- Top hook from which a spring tool balancer and its tool hang overhead. 20,000 a year.
- Support: a closed eye of round bar up to 12 mm.
- Datum: centre of the hook's lower face, on the swivel axis; x right, z up. The case lies 1 mm below and must not be touched while the hook turns through 360°.
- Swivel shaft: 11.9 mm across, reaching 17.5 mm up, with a 5.1 mm cross hole at z 10 for a 5 mm rivet.
- Safety latch: turns on a 4 mm rivet at x -7.5, z 29, closes against the inside of the hook's tip and folds inward by 41°. Its cheeks are 13.6 mm apart, and a spring coil 5 mm long sits inside each.
- Load: five times the 88 N rating plus the unit's 44 N, 484 N in all. Nothing may break.
- Height available: 130 mm.
- Knocks, dust and oil mist.

A hook over people's heads should bend long before it breaks, so it is drop forged from C45, with the grain following the bow. It lies flat in the dies with one parting, and its sections are oval so that they fill and release. It is then faced, bored, drilled, hardened, tempered until it is tough again, and powder coated. The bore and the two rivet holes are plugged for the coating: at about 0.07 mm a side it would take 0.14 mm off the bore, where the shaft has only 0.1 mm of play.

The seat is 24 mm across, so a 12 mm bar can roll in it. With the latch folded in, 15 mm stays open for that bar. The bow is thickest at the side, 14.5 x 12 mm, where the load has its longest lever: 484 N × 19.25 mm / 248 mm³ gives about 38 MPa in bending, little for this steel.

The shank is 21 mm across with two flats at 19 mm, so the cross rivet's heads sit square. Its 12 mm bore is 18 mm deep, just past the shaft's end.

An ear 3 mm thick carries the latch. It leaves 5.3 mm on each side for a spring coil.

CAD program (build123d, mm):

```python
"""Hook."""

import math
from build123d import *

SHANK_D, SHANK_FLATS, SHANK_H, CROSS_RIVET_Z = 21, 19, 21, 10
SWIVEL_D = 12
THROAT_Z, THROAT_R = 62.5, 12
LATCH_PIVOT = (-7.5, 0, 29)
LATCH_HOLE = 4.2
ON_FLOOR = (Align.CENTER, Align.CENTER, Align.MIN)


def polar(angle, r):
    return (r * math.cos(math.radians(angle)), r * math.sin(math.radians(angle)))


def outline(corners, plane=Plane.XY):
    """A face from corners (u, v), or (u, v, radius) where they are rounded."""
    with BuildSketch(plane) as sketch:
        Polygon(*[c[:2] for c in corners], align=None)
        for u, v, radius in (c for c in corners if len(c) == 3):
            fillet(sketch.vertices().sort_by_distance((u, v, 0))[0], radius)
    return sketch.sketch


def turned(corners):
    """A solid of revolution about Z from corners (r, z)."""
    with BuildPart() as body:
        revolve(outline(corners, Plane.XZ))
    return body.part


def drill(holes):
    """Cuts the holes of a table, with their drill points and plain threads."""
    cuts = []
    for hole in holes:
        r, depth = hole["d"] / 2, hole["depth"]
        mouth = [(hole["tap"] / 2, -1), (hole["tap"] / 2, hole["tap_depth"]), (r, hole["tap_depth"])] if "tap" in hole else [(r, -1)]
        cuts.append(Plane(hole["at"], z_dir=hole["along"]) * turned([(0, -1), *mouth, (r, depth), (0, depth + 0.6 * r)]))
    add(cuts, mode=Mode.SUBTRACT)


HOOK_HOLES = [
    dict(at=(0, -SHANK_FLATS / 2, CROSS_RIVET_Z), along=(0, 1, 0), d=5.1, depth=SHANK_FLATS + 1),
    dict(at=(LATCH_PIVOT[0], -1.5, LATCH_PIVOT[2]), along=(0, 1, 0), d=LATCH_HOLE, depth=5),
]
SHANK_BORE_L = 18


def make_hook_forging():
    bow = [(-42, 14, 12), (-10, 14.5, 12), (22, 14.5, 12), (54, 14.5, 12), (86, 14, 12), (118, 13.5, 12), (150, 12.5, 11.5), (178, 11, 10.5)]
    rows = [(1.5, 19, 13, 12), (2.5, 28, 12.5, 12), (6, 39, 12.5, 12),  # x, z, width, thickness
            *[(polar(a, THROAT_R + w / 2)[0], THROAT_Z + polar(a, THROAT_R + w / 2)[1], w, t) for a, w, t in bow],
            (-19, 57, 8.5, 8), (-22, 54, 6, 5.5), (-25, 53, 4.2, 4.2)]
    spine = Spline(*[(x, 0, z) for x, z, *_ in rows])
    with BuildPart() as hook:
        for x, z, width, thick in rows:
            way = spine.tangent_at((x, 0, z))
            with BuildSketch(Plane((x, 0, z), x_dir=(way.Z, 0, -way.X), z_dir=way)):
                Ellipse(width / 2, thick / 2)
        loft()
        with Locations(Plane(spine @ 1, z_dir=spine % 1)):
            Sphere(2.4)
        add(turned([(0, 0), (SHANK_D / 2, 0), (SHANK_D / 2, SHANK_H, 3), (5, SHANK_H + 2), (0, SHANK_H + 2)]))
        with Locations(*[(0, s * (SHANK_FLATS / 2 + 2), 0) for s in (-1, 1)]):
            Box(SHANK_D, 4, 2 * SHANK_H + 4, mode=Mode.SUBTRACT)
        with BuildSketch(Plane.XZ):  # ear for the latch
            add(outline([(-9.5, SHANK_H - 4), (2, SHANK_H - 4), (3, 38), (-13, 33.5, 5)]))
        extrude(amount=1.5, both=True, taper=7)
    return hook.part


with BuildPart() as hook:
    add(make_hook_forging())
    Cylinder(SWIVEL_D / 2, SHANK_BORE_L, align=ON_FLOOR, mode=Mode.SUBTRACT)
    drill(HOOK_HOLES)

result = hook.part
```
